Behind a control panel's circuit board, this part closes the case and steadies the board when its knob, 19.5 mm below the centre of the panel's front sheet, is pressed with 5 N. Positions count from that centre and depths from the case's rear edge: the opening is 116 × 96 mm, centred 3 mm below; the board's back lies 4.9 mm in; 2.9 mm screws pass through cover and 1.6 mm board at ±51 mm, the upper two, 38 mm above, 9.5 mm long with heads 2.4 mm high that may not stand out, the lower two, 46 mm below, coming through the wall of a cradle that lies against the cover. Two cable plugs need 14 × 8.4 mm each at ±42 mm, 24 mm above. It is wiped with 70% ethanol, and 3,000 are needed a year.

Besides closing the case, the cover has to fill the gap to the board wherever a screw or a finger loads it. It is moulded in ABS as a flat 2 mm plate, 115.6 mm wide, with 0.2 mm a side to slip into the case.

Posts 2.9 mm high bridge the rest of the 4.9 mm. At the screws they let the board be clamped without bending the cover. Two more, 2.5 mm thick, stand 14 mm either side of the knob's axis and pass part of its press into the cover.

The upper posts are 9.4 mm wide, because each holds a 6 mm sink for the screw's head. The sink is 2.9 mm deep, so the head lies below the surface, and a 9.5 mm screw keeps 9.5 − 2 − 1.6 = 5.9 mm for the case.

The lower edge is set back a further 0.4 mm for the gate's stub, where the cradle's wall hides it.

CAD program (CadQuery, mm):

```python
"""Back cover. x and y count from the front sheet's centre, y up the panel; z counts outward from the case's front face, so the case's rear edge lies at z = -16."""

from math import radians, tan
import cadquery as cq

DRAFT = 0.6
GATE_SINK = 0.4
CLEAR_D = 3.2
BOSS_D = 6.2
SINK_D = 6
CUP_D = 8.4
BOARD_T = 1.6
PLUG_OPENING = (14, 8.4, 1)
CASE_W = 120
CASE_H = 100
CASE_V = -3
CASE_T = 16
CASE_R = 4.5
CASE_WALL = 2
COVER_INSET = CASE_WALL + 0.2
COVER_GATE_V = CASE_V - CASE_H / 2 + COVER_INSET + GATE_SINK  # the gated lower edge stands back, behind the cradle's wall
DIAL_V = -19.5
MAIN_DEPTH = 9.5
TOP_SCREWS, FOOT_SCREWS = [(-51, 38), (51, 38)], [(-51, -46), (51, -46)]
LINK_AT, POWER_AT, BOARD_POSTS = (-42, 24), (42, 24), [(-14, DIAL_V), (14, DIAL_V)]


def pin(d, length, draft=DRAFT):
    """A boss or core pin: d at z = 0, and wider toward z = length."""
    end_r = d / 2 + abs(length) * tan(radians(draft))
    return (
        cq.Workplane("XZ")
        .polyline([(0, 0), (d / 2, 0), (end_r, length), (0, length)])
        .close()
        .revolve(360, (0, 0, 0), (0, 1, 0))
    )


def slab(w, h, r, z0, z1, draft=1.0):
    """A rounded block: w x h at z0, and wider toward z1."""
    grow = abs(z1 - z0) * tan(radians(draft))
    start = cq.Sketch().rect(w, h).vertices().fillet(r)
    end = cq.Sketch().rect(w + 2 * grow, h + 2 * grow).vertices().fillet(r + grow)
    return (
        cq.Workplane("XY", origin=(0, 0, z0))
        .placeSketch(start, end.moved(cq.Location(cq.Vector(0, 0, z1 - z0))))
        .loft(ruled=True)
    )


def case_body(inset, front, back):
    body = slab(CASE_W - 2 * inset, CASE_H - 2 * inset, CASE_R - inset, back, front, -1)
    return body.translate((0, CASE_V, 0))


inner, board = CASE_WALL - CASE_T, -MAIN_DEPTH - BOARD_T

below_gate = (
    cq.Workplane("XY")
    .box(2 * CASE_W, 10, 4 * CASE_T)
    .translate((0, COVER_GATE_V - 5, 0))
)
cover = case_body(COVER_INSET, inner, -CASE_T).cut(below_gate)

for places, d in ((TOP_SCREWS, CUP_D + 1), (FOOT_SCREWS, BOSS_D), (BOARD_POSTS, 2.5)):
    for x, y in places:
        cover = cover.union(pin(d, inner - board).translate((x, y, board)))

for x, y in TOP_SCREWS:
    cover = cover.cut(pin(SINK_D, -5).translate((x, y, board - CASE_WALL)))

screw_holes = (
    cq.Workplane("XY")
    .pushPoints(TOP_SCREWS + FOOT_SCREWS)
    .circle(CLEAR_D / 2)
    .extrude(-2 * CASE_T)
)
cover = cover.cut(screw_holes)

for x, y in (LINK_AT, POWER_AT):
    cover = cover.cut(slab(*PLUG_OPENING, -CASE_T, inner).translate((x, y, 0)))

result = cover
```
